When a robot loses power, a pin rises beside the motor shaft and has to catch this part, which then slips on its hub and slows the motor gently.

- Hub: ground, 32 mm diameter, turning at up to 3,000 rpm.
- Friction linings on both faces, 32.5 mm inside and 42 mm outside, pressed together with 185 N. The part slips between them at 2.4 N m.
- Pin: 5 mm diameter, parallel to the axis at 28 mm radius. From standstill it must catch within 90° of motor rotation, in either direction.
- A rod that works the pin passes just outside; stay within 28.5 mm radius.
- In a stop at full speed the part is halted dead. The estimated blow is 2.3 kN at the pin, so keep its own inertia low.
- Dry, no grease.
- Make 900 a year.

The part itself is stopped dead, so it should be light and springy. I cut it by laser from 1.5 mm spring steel and grind the bore.

With four teeth the motor turns at most 90° before one catches, even if the pin first comes up under a tooth. With three it could turn 120°. The teeth end at the pin's middle, 28 mm out, which keeps them inside the rod.

Each tooth is 3 mm wide at its tip and spreads to 23 mm at its root. The flank is one arc of 30 mm radius that runs smoothly into the ring, so there is no notch where a crack could start. The ring is 42 mm outside, the same as the linings.

The bore has only 0.04 mm of play on the hub, so the hub backs the thin ring up when the pin strikes. I estimate 750 MPa in strip of 1,400 MPa; repeated stops have to prove it.

The part in build123d (millimetres):

```python
"""Large brake star."""

import math
from types import SimpleNamespace
from build123d import *

SHOULDER_OFFSET = 144.15  # J1 to the middle of the upper arm
WRIST_OFFSET = 113.5  # forearm to J5, and J4 to J6
LARGE = SimpleNamespace(
    name="Large",
    r=60, belly=63, top=78, edge=8, seam=53, slant=8.5, cap_wall=2.5, panel=46,  # drum and cap
    out=SHOULDER_OFFSET - 64, port=64, ring=5.5, band=11.5, seat=58,  # coupling: faces, bright ring, and a rubber band as wide as a countersink needs
    socket=52.25, neck=43, depth=16, seam_screws=12, m=4, seam_screw=12,  # its spigot and radial screws
    room=57.5, port_room=55.5, port_wall=6, bulkhead=(12, 22), sleeve=47, sleeve_end=25, lug=10,  # cored housing
    unit=55, unit_top=44, unit_circle=51, unit_screw=30, screws=12, first_screw=0,  # reducer size 25
    spline=43, spline_face=56, spline_circle=38.5, flange_screws=16, flange_screw=12, pitch=31, race=46,  # its output side
    output_seal=(100, 112, 6), shaft_seal=(30, 37, 4),  # lip seals: shaft, bore and width
    stator=42.5, air_gap=26, stack=(-15, 5), winding=5,  # motor
    bearing=("6806", 30, 42, 7), shoulder=16.75, lip=18.5, shaft_end=13.5, flat=1.2, shaft_bore=10,  # motor shaft
    tube_bearing=("6703", 17, 23, 4), tube=9.5, tube_seat=9, tube_bore=6.5, nut=(16, 0.75, 19),  # cable tube, and its nut: thread, pitch and flats
    plate=5, plate_circle=48, plate_screw=12, recess=42, disc=55, notch=48, notches=dict(port=19, motor=11, encoder=5.5),  # rear plate
    star_face=33.5, barrel=16, barrel_flat=15, brake_ring=21, tooth=(3, 30), pin_circle=28,  # brake; a tooth's tip, and the radius of its flanks
    slip_spring=(3, 5.5, 185), slip_nut=2.5,  # its clutch: the spring's fitted and free height and newtons; the nut's height
    code=(15, 20), window=21, pillar_circle=51, pillar_m=3, pillars=((5, 8), (24, 5)), pillar_flats=5.5, cap_screw=10, finger=8, pad=(22, 36, 22),  # rear stack
    way=52, power_d=2.1, phase_d=2, plugs=dict(port=35, tube=17, motor=39, thermistor=44, encoder=42, brake=30), clamp_angle=180, cushion=4,  # wiring
    kinds=dict(port="harness", tube="harness", motor="motor"),
    size=25, motor="85 x 20, 48 V, 3000 rpm, 1.6 N m, peak 2.7 N m", rated=120, peak=200, grams=(105, 230, 160, 380, 480, 580, 180),
)
SMALL = SimpleNamespace(
    name="Small",
    r=40.5, belly=41.5, top=57, edge=5, seam=39, slant=11, cap_wall=2, panel=29,
    out=68, port=WRIST_OFFSET - 68, ring=4, band=9, seat=39,
    socket=34.25, neck=27, depth=12, seam_screws=16, m=3, seam_screw=10,
    room=37.5, port_room=36.5, port_wall=4, bulkhead=(16, 24), sleeve=28.5, sleeve_end=12, lug=8,
    unit=37, unit_top=41, unit_circle=34, unit_screw=25, screws=8, first_screw=22.5,  # the stock gear set of size 17, ordered with a flange of 74 in place of the usual 80
    spline=30, spline_face=50, spline_circle=27, flange_screws=8, flange_screw=10, pitch=21.5, race=28.5,
    output_seal=(65, 75, 5), shaft_seal=(17, 23, 3),
    stator=25, air_gap=15, stack=(-3, 11), winding=4,
    bearing=("6803", 17, 26, 5), shoulder=9.75, lip=11, shaft_end=7.75, flat=0.6, shaft_bore=6,
    tube_bearing=("6700", 10, 15, 4), tube=5.5, tube_seat=5, tube_bore=4, nut=(10, 0.5, 12),
    plate=4.5, plate_circle=29.5, plate_screw=10, recess=25, disc=36, notch=29.5, notches=dict(port=14, motor=11, encoder=5.5),
    star_face=18, barrel=10, barrel_flat=9.2, brake_ring=13.5, tooth=(2.5, 20), pin_circle=19.5,
    slip_spring=(2, 4, 70), slip_nut=2,
    code=(10.5, 14), window=15, pillar_circle=32.5, pillar_m=2.5, pillars=((5, 8), (20, 5)), pillar_flats=4.5, cap_screw=8, finger=6, pad=(15, 21, 15),
    way=33, power_d=1.5, phase_d=1.4, plugs=dict(port=20, tube=15, motor=23.5, thermistor=26, encoder=23, brake=22, light=18), clamp_angle=90, cushion=3,
    kinds=dict(port="small harness", tube="small harness", motor="small motor"),
    size=17, motor="50 x 14, 48 V, 3000 rpm, 0.5 N m, peak 0.8 N m", rated=35, peak=54, grams=(52, 85, 55, 173, 107, 130, 42),
)
COUPLING_FIT = 0.005  # on the radius, H6/g7: so close that the radial screws draw the socket onto the spigot, and friction carries the load
SQUEEZED = 0.82
CORD = 1.5
RUN = 0.3  # gap between a flange and its housing
WAVE_SPRING = 1  # fitted height
SEAL_STOP = 1
SEAL_BOSS = 4
WINDING_GAP = 1.2  # from the end turns to the rear plate
SUPPORT = 3
BOARD = 1.6
STAR_TEETH, STAR, STAR_GAP, STAR_CORNER = 4, 1.5, 0.5, 0.5
STAR_PLAY = 0.02  # on the radius: so close that the hub backs the ring up in a stop
LINING, PRELOAD_RING, HUB_FLANGE, HUB_NOSE = 0.5, 1, 1.7, 1.3
CODE_RING, CODE_HUB, NUT = 2, 2, 2.5  # output code ring: height of its track and of its hub, and the nut that clamps it
CLAMP_BORE = 6.4
CLAMP_THICK = 1
for j in (LARGE, SMALL):
    j.end = j.out - j.ring - j.band - RUN  # housing's front face
    j.land, j.bore = j.output_seal[0] / 2, j.output_seal[1] / 2
    j.spigot, j.spigot_r = j.depth - 0.5, j.socket - COUPLING_FIT
    j.floor = j.out - j.depth  # bottom of the flange's socket
    j.screw_line = j.ring + j.band / 2  # radial screws, from the coupling's face
    j.dowel_circle = (j.socket + j.neck) / 2
    j.seal_face = j.unit_top + j.m + 2  # the output seal stands clear of the reducer's screws
    j.shaft_seal_face = j.bulkhead[0] + j.bearing[3] + WAVE_SPRING + SEAL_STOP
    j.boss = (j.shaft_seal[1] / 2 + SEAL_BOSS, j.shaft_seal_face + j.shaft_seal[2])  # round the shaft seal: radius and top
    j.rebate = j.spigot_r + SQUEEZED * CORD
    j.wave = (j.unit_top, j.spline_face - 2)  # wave generator's seat
    j.web = j.winding - j.stack[0] + WINDING_GAP  # rear plate's face over the winding
    j.rear_bearing = 2 - j.stack[0]
    j.hub_foot = j.rear_bearing + j.bearing[3]
    j.well_floor = j.hub_foot + 1.5
    j.bush_top = j.star_face - STAR_GAP
    j.preload_face = j.star_face - LINING - PRELOAD_RING
    j.spring_foot = j.preload_face - j.slip_spring[0]
    j.hub_flange = j.star_face + STAR + LINING
    j.hub_end = j.hub_flange + HUB_FLANGE + HUB_NOSE
    j.hub_nose = j.code[0] + 0.5
    j.steady = j.hub_end - j.tube_bearing[3]  # the tube's shoulder, on which its bearing stands
    j.shaft_rear = j.steady - WAVE_SPRING + 0.2  # step in the hub's bore; the shaft ends 0.2 short of it
    j.code_face = j.hub_end + CODE_RING
    j.code_hub = j.tube_bearing[1] / 2 + 2.5
    j.nut_face = j.code_face + CODE_HUB
    j.tube_rear = j.nut_face + NUT
    j.thread_end = j.nut_face - j.nut[1] / 2
    j.deck = j.code_face + 0.5  # top of the support plate
    j.support = j.deck - SUPPORT
    j.clamp_circle, j.clamp_level = j.tube_seat + 4, j.floor + CLAMP_THICK + CLAMP_BORE / 2
    j.board = j.deck + j.pillars[0][0]
    j.retainer = j.board + BOARD + j.pillars[1][0]
    j.kinds.update(thermistor="pair", encoder="signal", brake="pair", light="signal")


def polar(r, angle, z=0):
    return Vector(r * math.cos(math.radians(angle)), r * math.sin(math.radians(angle)), z)


def spaced(count, first=0):
    return [first + k * 360 / count for k in range(count)]


def star_sketch(j, stock=0):
    """The teeth reach the pin's middle. Each flank is one arc from the tip, tangent to the ring, so that the root is wide and has no notch."""
    (tip, flank), pitch = j.tooth, 360 / STAR_TEETH
    corner, centre = math.hypot(j.pin_circle, tip / 2), j.brake_ring + flank
    half_tip = math.degrees(math.atan2(tip / 2, j.pin_circle))
    half_root = half_tip + math.degrees(math.acos((centre ** 2 + corner ** 2 - flank ** 2) / (2 * centre * corner)))
    with BuildSketch(mode=Mode.PRIVATE) as sketch:
        with BuildLine():
            for angle in spaced(STAR_TEETH, pitch / 2):
                RadiusArc(polar(j.brake_ring, angle - half_root), polar(corner, angle - half_tip), flank)
                Line(polar(corner, angle - half_tip), polar(corner, angle + half_tip))
                RadiusArc(polar(corner, angle + half_tip), polar(j.brake_ring, angle + half_root), flank)
                CenterArc((0, 0), j.brake_ring, angle + half_root, pitch - 2 * half_root)
        make_face()
        fillet([v for v in sketch.vertices() if Vector(v).length > j.pin_circle], STAR_CORNER)
        Circle(j.barrel + STAR_PLAY - stock, mode=Mode.SUBTRACT)
    return sketch.sketch


j = LARGE

with BuildPart() as part:
    extrude(star_sketch(j), STAR)

result = part.part
```
